- Second reduction in a toy's gearbox, turning at about 200 rpm on a fixed 2 mm steel pin.
- Depths are measured along the pin from the toy's middle plane.
- **Room on the pin:** from a boss at -8.8 to a plate at 4.8.
- **Driven by** a nylon pinion: 12 teeth, module 0.5, profile shift +0.3, axis 9 mm away, teeth from -5 to -1.6.
- **Drives** a nylon gear: 36 teeth, module 0.5, shift -0.2, axis 12.75 mm away, teeth from -8.2 to -5.2. Beyond -5.2, a crank on that gear sweeps a radius of 6.1 mm.
- A wheel of 6.5 mm radius turns on the pinion's axis, from -1.5 to 1.5.
- **Torque:** at most 22 mN m, when the clutch before it slips.
- 100,000 a year, greased for life.

The centre distances settle the teeth: 24 on the wheel and 15 on the pinion, with shifts of -0.3 and +0.2 to match the neighbours. Both neighbours are nylon, so this gear is acetal. It is moulded in one piece, so no joint has to carry the torque.

- At the pinion, 22 mN m / 3.75 mm is 5.9 N on a 3 mm face. That is about 13 MPa at the tooth root.
- The hub is 3.9 mm at its ends. It passes the neighbouring wheel with 0.5 mm to spare.
- It is 13.3 mm long in a room of 13.6. The long bore, 2.15 mm and eased toward one end, keeps the gear from tilting.
- A 1.2 mm recess in the wheel's face evens out the thickness.
- The gate lies in a notch in the hub's end, 0.4 mm deep, so its stub can't scrape the plate.

CAD program (CadQuery, mm):

```python
"""Middle gear."""

import math
import cadquery as cq

CORE_DRAFT = 0.6  # ribs, bosses and bores
PLAY = 0.15  # between moulded faces that slide
PIN_RUN = 0.15
GATE_SUNK, GATE_DIMPLE_D = 0.4, 1.2  # a pin gate on a running face lies this deep, so that what is left of it can't rub
MODULE, BACKLASH = 0.5, 0.07
MIDDLE_TEETH = 24
MIDDLE_PINION_TEETH = 15
WHEEL_PINION_SHIFT, MIDDLE_PINION_SHIFT = 0.3, 0.2
GEAR_SEAT, GEAR_LAYERS, GEAR_T = -8.8, (-8.2, -4.9, -1.5), 3  # the pins' bosses, and where each of the three layers of gears begins
PIN_D = 2
HUB_D = 3.9
PLATE_BACK = 4.8


def polar(radius, angle):
    return radius * math.cos(math.radians(angle)), radius * math.sin(math.radians(angle))


def slope(angle):
    return math.tan(math.radians(angle))


def turned(profile):
    """A profile of (radius, z), revolved about Z."""
    return cq.Workplane("XZ").polyline(profile).close().revolve(360, (0, 0, 0), (0, 1, 0))


def spur(teeth, shift, z0, z1):
    """A gear with involute teeth. Tooth 0 lies along X."""
    pitch_r = MODULE * teeth / 2
    base_r, root_r, tip_r = pitch_r * math.cos(math.radians(20)), pitch_r + MODULE * (shift - 1.25), pitch_r + MODULE * (shift + 1)

    def involute(r):
        a = math.acos(min(base_r / r, 1))
        return math.tan(a) - a

    def half(r):
        return math.degrees((MODULE * (math.pi / 2 + 2 * shift * slope(20)) - BACKLASH) / (2 * pitch_r) + involute(pitch_r) - involute(r))

    radii = (root_r, (max(root_r, base_r) + tip_r) / 2 - 0.15 * MODULE, tip_r)
    outline = cq.Workplane("XY", origin=(0, 0, z0))
    for k in range(teeth):
        up, down = ([polar(r, 360 * k / teeth + way * half(r)) for r in radii[::-way]] for way in (-1, 1))
        outline = outline.lineTo(*up[0]) if k else outline.moveTo(*up[0])
        outline = outline.threePointArc(up[1], up[2]).lineTo(*down[0]).threePointArc(down[1], down[2])
    return outline.close().extrude(z1 - z0)


def hub(d, root, bottom, top):
    """A round hub of diameter d at both ends, which thickens toward its root."""
    r = d / 2
    return turned([
        (0, bottom),
        (r, bottom),
        (r + (root - bottom) * slope(CORE_DRAFT), root),
        (r + (top - root) * slope(CORE_DRAFT), root),
        (r, top),
        (0, top),
    ])


def web(teeth, hub_d, face, deep):
    """The recess between a wheel's hub and its rim."""
    rim = MODULE * teeth / 2 - 1.9
    return turned([(hub_d / 2, face), (rim, face), (rim - 0.1, face + deep), (hub_d / 2 + 0.1, face + deep)])


def gear_bore(pin_d, top):
    """Straight for half of its length, and eased toward its mouth."""
    r = (pin_d + PIN_RUN) / 2
    return turned([(0, GEAR_SEAT), (r + 0.07, GEAR_SEAT), (r, (GEAR_SEAT + top) / 2), (r, top), (0, top)])


# notch for the gate
notch = (
    cq.Workplane("XY", origin=(HUB_D / 2, 0, PLATE_BACK - PLAY - GATE_SUNK))
    .rect(HUB_D, GATE_DIMPLE_D)
    .extrude(PLAY + GATE_SUNK, taper=-5)
)

result = (
    spur(MIDDLE_TEETH, -WHEEL_PINION_SHIFT, GEAR_LAYERS[1], GEAR_LAYERS[1] + GEAR_T)
    .union(spur(MIDDLE_PINION_TEETH, MIDDLE_PINION_SHIFT, GEAR_LAYERS[0] - 0.1, GEAR_LAYERS[1]))
    .union(hub(HUB_D, GEAR_LAYERS[1], GEAR_SEAT + PLAY, PLATE_BACK - PLAY))
    .cut(gear_bore(PIN_D, PLATE_BACK))
    .cut(web(MIDDLE_TEETH, HUB_D + 0.6, GEAR_LAYERS[1] + GEAR_T, -1.2))
    .cut(notch)
)
```
